Two upright pins stand on the swinging steering plate of a pallet wrapper, and one design should serve both places. The plate is 8 mm thick with a 20.3 mm hole for each pin, and a fixed deck lies 78 mm above its top face. Heights count from that face. One pin takes the hook of a tension spring, of 4.5 mm wire, at 44 mm, with a pull of up to 460 N. The other swings against a shock absorber's flat 17 mm button centred at 38 mm, with about 3 kN. At the far end of its swing it meets a rubber stop that reaches from 42 mm up to the deck, with about 1 kN. Yearly need: 300.

The shock absorber decides the diameter. Its 3 kN at 38 mm bends the foot with 114 N m; a 25 mm bar has a section modulus of 1,534 mm³, which gives 74 MPa. Even the 20 mm spigot alone would see 145 MPa, below the 225 MPa yield of a 25 mm bar in S235, which also welds well to the plate.

The post is turned from bar. A 20 mm spigot centres it in the plate and ends 1 mm short of the underside, while the 25 mm shoulder sits on top. At 44 mm a neck of 19 mm diameter, 6 mm wide, keeps the spring's 4.5 mm wire from climbing. The neck starts at 41 mm, above the centre of the shock absorber's button, so the button still meets the full diameter below it.

The top stands at 70 mm. That leaves 8 mm under the deck, and 22 mm of full diameter above the neck to press on the rubber. One shape does both jobs, so the two posts can't be mixed up.

CAD program (CadQuery, mm):

```python
"""Steering post."""

import cadquery as cq

DECK_Z = 268
DECK_T = 12
UNDER = DECK_Z - DECK_T
PLATE_Z = 170
PLATE_T = 8
PLATE_TOP = PLATE_Z + PLATE_T
POST_D = 25
POST_SPIGOT = 20
SPRING_Z = 222
POST_NECK = 19

r, hook, top = POST_D / 2, SPRING_Z - PLATE_TOP, UNDER - 8 - PLATE_TOP

spigot = (
    cq.Workplane("XY", origin=(0, 0, -PLATE_T + 1))
    .circle(POST_SPIGOT / 2)
    .extrude(PLATE_T - 1)
    .edges("<Z")
    .chamfer(0.5)
)
groove = (
    cq.Workplane("XY", origin=(0, 0, hook - 3))
    .circle(r + 1)
    .circle(POST_NECK / 2)
    .extrude(6)
)
post = (
    cq.Workplane("XY")
    .circle(r)
    .extrude(top)
    .edges("<Z")
    .chamfer(0.5)
    .edges(">Z")
    .chamfer(1)
    .union(spigot)
    .cut(groove)
)

result = post
```
